- Holds a miniature gearmotor beside the screw that it turns, inside a narrow housing.
- Datum: the motor shaft's axis, at the gearbox's front face.
- Motor: 4 mm boss, 0.8 mm high; two M1.6 threads 9 mm apart across the housing, 1.5 mm deep; 13 g.
- Back wall: flat, 6 mm from the axis. Two M2 screws come through it, 8.5 mm either side of the axis and 2 mm in front of the face, and stand 4.1 mm out.
- Gear on the motor's shaft: 9 mm hub, starting 4.5 mm in front of the face.
- Driven screw: 8 mm, parallel, 15 mm away on the side opposite the wall.
- Housing sides: 35 mm apart. Thin leads run along both, centred 15 mm from the axis.
- Load: 32 N mm at stall.
- 20 needed each year.

Stall torque at a 15 mm gear is only about 4 N, so position matters more than strength. The bracket must hold the gears' centre distance and let the leads pass. Aluminium 6061 milled from bar does both, and takes small threads well.

It is a bar 34.4 × 12 × 4 mm, which leaves 0.3 mm to each side of the housing and 5 mm to the driven screw. A 4.05 mm hole centres the gearbox by its boss, so the M1.6 screws only clamp.

The thickness comes from those screws. The gear's hub turns right over them, so their heads must be sunk. Seats 1.7 mm above the motor's face let M1.6 × 3 screws engage 1.3 mm without bottoming, and the heads end 0.7 mm below the surface.

Two blind M2 threads in the edge, 5 mm deep, take the back wall's screws. A 5.5 mm notch in each end leaves the leads a way past.

The model, in CadQuery:

```python
"""Motor bracket.

The motor shaft's axis stands at x = 74, y = 0, and the gearbox's front face lies at z = 0. x runs toward the back wall, z toward the gear.
"""

import cadquery as cq

LEFT, RIGHT = -1, 1
MOTOR_N = 74
TAB_N = 84
BACK_T = 4
BACK_SCREW_Z = 8.5
BRACKET_T = 4
BRACKET_N = 68
BRACKET_HALF = 17.2
LANE, LANE_W = 15, 5.5  # the leads' ways beside the side plates, and the bracket's notches for them
MOTOR_SCREWS = 9
MOTOR_SCREW_SEAT = 1.7
MOTOR_PILOT = 4.05
MOTOR_SCREW_HOLE = 1.8
MOTOR_HEAD_SEAT = 3.3

COARSE = {2: 0.4, 3: 0.5, 4: 0.7, 5: 0.8}


def tapped_depths(d, thread):
    """The tap drill, and how deep its point goes under a blind thread."""
    core = round(d - COARSE[d], 2)
    return core, round(thread + 3 * COARSE[d] + 0.3 * core, 2)


def blind_thread(at, d, thread):
    core, point = tapped_depths(d, thread)
    return (
        cq.Workplane("XY", origin=at)
        .polyline([
            (0, 0),
            (0, d / 2),
            (-thread, d / 2),
            (-thread, core / 2),
            (-(point - 0.3 * core), core / 2),
            (-point, 0),
        ])
        .close()
        .revolve(360, (0, 0), (1, 0))
    )


BACK_N = TAB_N - BACK_T
BACK_THREAD = 5

bracket = (
    cq.Workplane("XY", origin=(BRACKET_N, 0, 0))
    .box(BACK_N - BRACKET_N, 2 * BRACKET_HALF, BRACKET_T, centered=(False, True, False))
    .faces(">Z")
    .workplane(origin=(MOTOR_N, 0, BRACKET_T))
    .hole(MOTOR_PILOT)  # centres the gearbox by its boss
    .rarray(1, MOTOR_SCREWS, 1, 2)
    .cboreHole(MOTOR_SCREW_HOLE, MOTOR_HEAD_SEAT, BRACKET_T - MOTOR_SCREW_SEAT)
    .pushPoints([(0, side * (LANE + BRACKET_HALF + 1) / 2) for side in (LEFT, RIGHT)])
    .slot2D(BRACKET_HALF + 1 - LANE + LANE_W, LANE_W, 90)
    .cutThruAll()
)
for y in (-BACK_SCREW_Z, BACK_SCREW_Z):
    bracket = bracket.cut(blind_thread((BACK_N, y, BRACKET_T / 2), 2, BACK_THREAD))

result = bracket
```
